Please design the hinged arm that makes a helicopter's swashplate ring turn with its mast while the ring slides and tilts.

Measure from the mast's axis, with heights from the arm's upper pivot. That pivot is a 4 mm pin at 19 mm radius, in a fork with a 4.2 mm slot that ends 7 mm behind the pin. The arm's outer end carries a clevis: 4 mm pin, 4.16 mm slot, 8 mm deep from the pin. From the clevis a link 40 mm long runs down to a ball on the ring. The ball sits at 33 mm radius, 46 mm below the pivot on average, and moves 11 mm up and down.

Everything turns at 1,050 rpm, outdoors and lightly greased. The force is about 10 N; allow 50 N. Sideways play at the ball shows up as lost motion in the ring. Yearly need: 80.

The length is the real choice. With the ball at its lowest, it lies 57 mm below the pivot and 14 mm further out, 58.7 mm away in a straight line. The link covers 40 mm of that, so an arm under about 19 mm can't reach, and one just over it would lock straight. I take 26 mm between holes: the arm then swings from about 7° above level to 42° below and never comes into line with the link.

It is a flat bar, laser-cut from 4 mm 7075 plate, which leaves 0.2 mm of play in the fork and 0.16 mm in the clevis. The ball has more, because the bar also tilts on its pins: 0.03 mm over 4 mm of thickness makes 0.36 mm at the ball, 48 mm from the upper pin, and the clevis adds 0.3 mm over the link's 40 mm. With the slots' play that is about 0.8 mm to either side, or 1.4° each way: nearly 3° of lost motion in the ring. The 8 mm width ends in full rounds of 4 mm radius, so both ends turn clear of their slots' floors. The holes are reamed to 4.03 mm to run on the 4 mm pins. Around each hole 2 mm of metal remain, ample for 50 N.

CAD program (CadQuery, mm):

```python
"""Follower arm, lying flat: the origin is on the upper pivot's axis, in one face of the bar; x runs to the clevis's pin and z along the pins."""

import cadquery as cq

SLIP = 0.03
FOLLOWER_L = 26
FOLLOWER_T = 4


def make_follower_arm():
    return (
        cq.Workplane("XY")
        .center(FOLLOWER_L / 2, 0)
        .slot2D(FOLLOWER_L + 8, 8)
        .extrude(FOLLOWER_T)
        .faces(">Z")
        .workplane(origin=(0, 0, 0))
        .pushPoints([(x, 0) for x in (0, FOLLOWER_L)])
        .hole(4 + SLIP)
    )


result = make_follower_arm()
```
